Two circuit boards in a controller face each other with 53 mm between them, and must be held at that distance so that they neither sag nor bow. Design the post that does it.

Each board is 1.6 mm thick and has a 3.4 mm hole on the post's axis. An M3 screw or stud comes through each board from outside and reaches 6.4 mm past its inner face. The post carries only the clamping of those screws and its share of a board weighing under 1 kg. The fitter must be able to hold it still while tightening. It lives in warm, dry air inside the case. There are three in each unit, so 4,500 a year.

The load is slight: even a whole 1 kg board is only 10 N. Length and threads matter more, so I make the post from hexagon bar, sawn, faced to 53 mm and tapped at both ends. C360 brass cuts and taps quickly and needs no plating in dry air.

The bar is 5.5 mm across flats, which takes a common spanner and leaves 1.25 mm of wall outside the M3 thread. The hexagon comes with the bar, so no flats have to be milled.

Each end is drilled 12 mm deep and threaded for 10 mm. The screws reach 6.4 mm, so they clamp the board before they can run out of thread, and the tap has 2 mm of free hole below it. A small countersink leads the screw in. The outer corners of both ends are chamfered, so no burr digs into the board.

The model, in FreeCAD:

```python
"""Pillar."""

import math

import FreeCAD as App
import Part
from FreeCAD import Vector

M3 = 3
M3_CORE = 2.5
M3_CLEAR = 3.4
TAP_DEPTH, DRILL_DEPTH = 8, 10
PILLAR_L = 53
PILLAR_FLATS = 5.5


def tapped_hole(thread=TAP_DEPTH, drilled=DRILL_DEPTH, mouth=M3_CLEAR):
    """What a blind M3 hole takes away, from z = 0 down."""
    tapped = Part.makeCylinder(M3 / 2, thread, Vector(0, 0, -thread))
    core = Part.makeCylinder(M3_CORE / 2, drilled, Vector(0, 0, -drilled))
    countersink = Part.makeCone(0, mouth / 2, mouth / 2, Vector(0, 0, -mouth / 2))
    return tapped.multiFuse([core, countersink]).removeSplitter()


hole = tapped_hole(TAP_DEPTH + 2, DRILL_DEPTH + 2)

pillar = Part.makeCylinder(PILLAR_FLATS / 2 + 0.9, PILLAR_L)
pillar = pillar.makeChamfer(1, [e for e in pillar.Edges if isinstance(e.Curve, Part.Circle)])

corner_radius = PILLAR_FLATS / 2 / math.cos(math.radians(30))
corners = [
    Vector(corner_radius * math.cos(math.radians(a)), corner_radius * math.sin(math.radians(a)), 0)
    for a in range(0, 360, 60)
]
hexagon = Part.Face(Part.makePolygon(corners + corners[:1]))
pillar = pillar.common(hexagon.extrude(Vector(0, 0, PILLAR_L)))

pillar = pillar.cut(hole.translated(Vector(0, 0, PILLAR_L)))
pillar = pillar.cut(hole.rotated(Vector(0, 0, 0), Vector(1, 0, 0), 180))

result = pillar
Part.show(result)
```
